Dust and grass must stay out of a USB opening in a quadcopter's side panel, yet a pilot should be able to open it with bare fingers, outdoors at -10 to 40 °C. The opening is 12.6 × 6.8 mm with 1.5 mm corners in a 1.6 mm wall; measured from its centre and the wall's outer face, the panel's lower edge is 5 mm below, a battery strap passes 6.5 mm above, and a circuit board's edge lies 2.9 mm inward. Each craft has two such openings, which makes 8,000 plugs a year.

It has to seal, hold by itself and pull out by hand, so I mould it in silicone, which stays soft in the cold.

- The neck is 0.4 mm larger than the opening each way, so it seals by squeeze. It is 1.7 mm long for the 1.6 mm wall.
- Behind the wall a barb stands 0.4 mm beyond the opening on each side, then tapers to a nose smaller than the opening, which leads the plug in. The plug reaches 2.3 mm inward, 0.6 mm short of the board.
- Outside, a 1 mm flange overlaps the opening by 0.6 mm all round and stays clear of the strap.
- A 6 mm wide tab reaches 9.5 mm down from the centre, so 4.5 mm hangs below the panel's edge. Its end is thickened to 2.2 mm for a fingertip to catch.

The part in CadQuery (millimetres):

```python
"""Port plug. z = 0 lies on the panel."""

import cadquery as cq

PANEL_WALL = 1.6
PORT_W = 12.6
PORT_H = 6.8
PLUG_NECK, PLUG_LIP, PLUG_TIGHT, PLUG_BARB, PLUG_NOSE = PANEL_WALL + 0.1, 0.3, 0.4, 0.4, 0.6
PLUG_FLANGE_T, PLUG_TAB_W, PLUG_TAB_REACH, PLUG_GRIP = 1, 6, 9.5, 2.2  # the pull tab hangs below the panel's edge


def rounded_rect(width, height, radius):
    return cq.Sketch().rect(width, height).vertices().fillet(radius).reset()


def nose_section(z, by):
    section = rounded_rect(PORT_W + 2 * by, PORT_H + 2 * by, 1.5 + by)
    return section.moved(cq.Location(cq.Vector(0, 0, -z)))


flange = (
    cq.Workplane("XY")
    .placeSketch(rounded_rect(PORT_W + 4 * PLUG_LIP, PORT_H + 4 * PLUG_LIP, 2))
    .extrude(PLUG_FLANGE_T)
)
tab = (
    cq.Workplane("XY", origin=(0, -PLUG_TAB_REACH / 2, 0))
    .placeSketch(rounded_rect(PLUG_TAB_W, PLUG_TAB_REACH, 1))
    .extrude(PLUG_FLANGE_T)
)
grip = (
    cq.Workplane("XY", origin=(0, 1 - PLUG_TAB_REACH, 0))
    .slot2D(PLUG_TAB_W, 2)
    .extrude(PLUG_GRIP)
)
neck = (
    cq.Workplane("XY")
    .placeSketch(rounded_rect(PORT_W + PLUG_TIGHT, PORT_H + PLUG_TIGHT, 1.5))
    .extrude(-PLUG_NECK)
)
nose = (
    cq.Workplane("XY")
    .placeSketch(
        nose_section(PLUG_NECK, PLUG_BARB),
        nose_section(PLUG_NECK + PLUG_NOSE, -PLUG_LIP),
    )
    .loft(ruled=True)
)

result = flange.union(tab).union(grip).union(neck).union(nose)
```
